Two of these cross members carry the deck for the air units in a mobile machine's welded chassis. Each joins the undersides of two parallel rails, 88.9 mm square and 1,410 mm apart between centres, and must not stand out past the rails' outer faces. The deck lies on top, between the rails; loaded, it weighs about 100 kg, shared by the pair. The chassis is welded upside up on a flat table, where its other cross members, 88.9 mm deep, already hold the rails up. The yearly need is 240, for indoor use.

Strength hardly matters here. Half the deck's load, 490 N, taken at mid-span gives 490 x 1.41 / 4 = 173 N m, or about 7 MPa in the section I choose. The welding table settles the depth instead: at 88.9 mm the tie stands on the table and touches the rails without packing, like the other cross members.

It is therefore a plain box tube, 50.8 x 88.9 x 4.76 mm in S235, set on edge. Its length of 1,498.9 mm reaches to the outer faces of both rails, so each rail can be welded across its full width. The 50.8 mm top gives the deck's edge a broad seat. Two square saw cuts finish the part, and it needs no holes, because rails and deck are both welded to it.

CAD program (CadQuery, mm):

```python
"""Tie."""

import cadquery as cq

HEAVY = 4.76
RAIL, RAIL_X = 88.9, (375, 1785)
BEAM_W = 50.8
BEAM_H = 88.9
SPAN = RAIL_X[1] - RAIL_X[0] + RAIL
length = SPAN
w = BEAM_W
h = BEAM_H
wall = HEAVY

outer = (
    cq.Workplane("YZ")
    .box(w, h, length)
    .edges("|X")
    .fillet(2 * wall)
)
bore = (
    cq.Workplane("YZ")
    .box(w - 2 * wall, h - 2 * wall, length)
    .edges("|X")
    .fillet(wall)
)

result = outer.cut(bore)
```
